In a vacuum gate valve, a short link passes the push and pull of a sliding stem to a pair of swinging links, 13 mm away between pin centres. At the stem it joins a tongue 3 mm thick with a round end of 5 mm radius, whose shoulder is 5.8 mm from the pin; at the other end it works in a gap of 8.2 mm between the two links. Both pins are 4 mm, the link swings 31° one way and 35° the other from the stem's line, and a stalled valve can load it with 1,080 N along the stem's line, in high vacuum with only a trace of PFPE lubricant; 400 are needed a year.

One end must straddle a thin tongue and the other must fill a gap, so I make a block 8 mm thick with a slot in one end. That leaves 0.1 mm on each side in the 8.2 mm gap.

The slot is 3.2 mm wide and reaches 5.8 mm past the pin, so the tongue's 5 mm round end can swing freely. The link's own round end, of 4.5 mm radius, clears the stem's shoulder in the same way. Between slot and far hole 5.2 mm of solid metal remains.

The weakest place is the two cheeks beside the stem pin. The link carries most when it leans 35°: 1,080 / cos 35° = 1,320 N. Each cheek is 2.4 mm thick and the link is 9 mm wide, so 1,320 / (2 × 2.4 × 5) = 55 MPa. Plain 304 carries that with a wide margin and is clean in vacuum.

It is milled, the eyes are reamed, and tumbling takes off the burrs that would otherwise shed particles.

The model, in OpenSCAD:

```openscad
// Stem link.

$fn = 96;

STEM_LINK_L = 13;
LINK_T = 8;
STEM_LINK_W = 9;
STEM_TONGUE_T = 3;
FORK_ROOM = 5.8;
PLAY = 0.1;
LINK_PIN = 4;

// A flat link from its first eye along x, about its middle plane.
module link(length, width, thickness, pin) {
    linear_extrude(height = thickness, center = true)
        difference() {
            hull()
                for (x = [0, length])
                    translate([x, 0]) circle(d = width);
            for (x = [0, length])
                translate([x, 0]) circle(d = pin);
        }
}

difference() {
    link(STEM_LINK_L, STEM_LINK_W, LINK_T, LINK_PIN);
    cube([2 * FORK_ROOM, 2 * STEM_LINK_W, STEM_TONGUE_T + 2 * PLAY], center = true);
}
```
